- Who uses it: riders with weak hands, steering a power wheelchair.
- Datum: the top face of the collar on the joystick's stem, 31.5 mm above the tilt centre.
- Above the collar stands an M5 stem, 8 mm long. The collar is 9 mm across.
- A rubber boot surrounds the stem. Its neck is 21 mm across and ends 2 mm below the datum; its folds below reach 30 mm.
- The stick tilts 20° in every direction. The armrest's surface is 26.5 mm below the datum and must not be touched.
- The knob must come off to change the boot.
- Skin grease and disinfectant; 500 a year.

A weak hand steers best with the palm or several fingers, so the knob is a wide, low cap: 40 mm across and 18 mm high, with a 6 mm round at its top edge.

It is hollow, with a 2.2 mm wall, and its rim hangs 3.5 mm below the collar's face to cover the boot's neck. At 20° of tilt the rim's lowest point is 28 cos 20° - 20 sin 20° = 19.5 mm above the tilt centre, which leaves 14.5 mm to the armrest.

A 9 mm boss inside sits on the collar. Its M5 thread is 9.5 mm deep, so the 8 mm stem never bottoms and the boss always seats. The knob unscrews for a new boot.

ABS moulds this in one simple open-and-shut tool. The side leans by 0.6 mm to release, and the boss's hole is cored, then tapped.

CAD program (build123d, mm):

```python
"""Joystick knob. z points up from the rim, which lies 3.5 mm below the collar's face, the datum; KNOB_Z holds the heights of rim and top above the floor."""

import math
from build123d import *

KNOB_D = 40
KNOB_WALL = 2.2
KNOB_Z = (733, 751)


def post(at, d, length, way=(0, 0, 1), draft=1):
    """A boss, or the pin that cores one: d across at its tip at, and growing by the draft along way."""
    plane = Plane(at, z_dir=way)
    return Solid.make_cone(d / 2, d / 2 + length * math.tan(math.radians(draft)), length, plane) if draft else Solid.make_cylinder(d / 2, length, plane)


def knob_form(wall):
    height = KNOB_Z[1] - KNOB_Z[0] - wall
    with BuildPart() as part:
        with BuildSketch(Plane.XZ) as side:
            Polygon((0, -wall), (KNOB_D / 2 - wall, -wall), (KNOB_D / 2 - wall - 0.6, height), (0, height), align=None)
            fillet(side.vertices().group_by(Axis.Y)[-1].sort_by(Axis.X)[-1], 6 - wall)
        revolve(axis=Axis.Z)
    return part.part


STEM = 5
STEM_SEAT = 3.5
KNOB_THREAD = 9.5


def knob_boss():
    return post((0, 0, STEM_SEAT), 9, 13.5)


with BuildPart() as part:
    add(knob_form(0))
    add(knob_form(KNOB_WALL), mode=Mode.SUBTRACT)
    add(knob_boss())
    with Locations(Plane((0, 0, STEM_SEAT), z_dir=(0, 0, -1))):
        Hole(STEM / 2, KNOB_THREAD)

result = part.part
```
